Two of these work side by side as the moving conductor of a 12 kV disconnector and share 1000 A. Put the datum on the pivot, z along the closed blade. At z 0 an M8 bolt clamps the pair, with springs, onto the flat sides of a 30 mm wide hinge. An insulating link drives them through a 7.9 mm pin at z 84, and a second M8 bolt with springs ties them at z 200, over a spacer tube 29.6 mm long that keeps them apart when open. When shut they grip the edges of a fixed contact, also 30 wide, which fills z 226 to 234 and reaches 18 mm to the open side of the blade's centre line. Over the last 8 mm of that reach it narrows to 26, as a lead-in for the blades. The insulator's top is 38 mm from the pivot. They must swing open by over 50 degrees and survive a 51 kA peak. 2400 a year are needed.

Each strip carries 500 A and slides on its flat inner face at both ends. Flat copper does this without any forming: the outline is cut from 5 mm sheet, the holes are drilled, and silver keeps the contact faces good.

At 40 x 5 the strip carries 2.5 A/mm², and 3.1 across a hole. A 30 mm strip would rise to 4.6 there. The width also gives 30 mm of grip on the fixed contact, from the strip's edge toward the insulator to the start of the lead-in, 10 mm beyond the centre line.

It runs from 20 mm behind the pivot to z 244, 10 mm past the contact, so the grip doesn't depend on exact setting. The three holes are 8.1, a close fit on bolts and pin, since play there would add up in the drive. One corner at the pivot is rounded to 15 mm, the others to 3.

In a fault the currents in the two strips run the same way and pull them together. At 51 kA that is 3.2 N/mm, or 650 N on the 206 mm between hinge and contact. With 154 N from the springs it would bow each strip in by 0.64 mm at the tie, but the spacer stops it after 0.2 and pushes back with about 615 N. The strip then levers on the spacer: at the contact 325 N of pull and 120 of spring face 540 the other way, so the grip is lost and the 51 kA peak is not met.

The spacer must be cut to 29 mm. It then pushes back with 190 N, which takes 170 off the grip and leaves 275, over twice the 120 at rest. The open strips still stand nearly 29 mm apart at the contact, and so run onto the lead-in's 26.

The model, in OpenSCAD:

```openscad
// Bus blade.

$fn = 96;

blade_w = 40;
blade_t = 5;
blade_end = 256;
blade_pivot = 12;
blade_tie = 212;
blade_pin = 96;
bolt_hole = 8.1;
eps = 0.01;

half = blade_w / 2;
end = blade_end - blade_pivot;

// A corner of the outline at (u, v), rounded by r; su and sv point into the blade.
module corner(u, v, r, su, sv) {
    translate([u + su * r, v + sv * r]) circle(r);
}

module outline() {
    hull() {
        corner(-half, -half, 15, 1, 1);
        corner(half, -half, 3, -1, 1);
        corner(half, end, 3, -1, -1);
        corner(-half, end, 3, 1, -1);
    }
}

// Sketched in (y, z), from x = -blade_t / 2 to blade_t / 2.
rotate([90, 0, 90])
difference() {
    linear_extrude(blade_t, center = true) outline();

    for (z = [blade_pivot, blade_pin, blade_tie])
        translate([0, z - blade_pivot, 0])
            cylinder(d = bolt_hole, h = blade_t + 2 * eps, center = true);
}
```
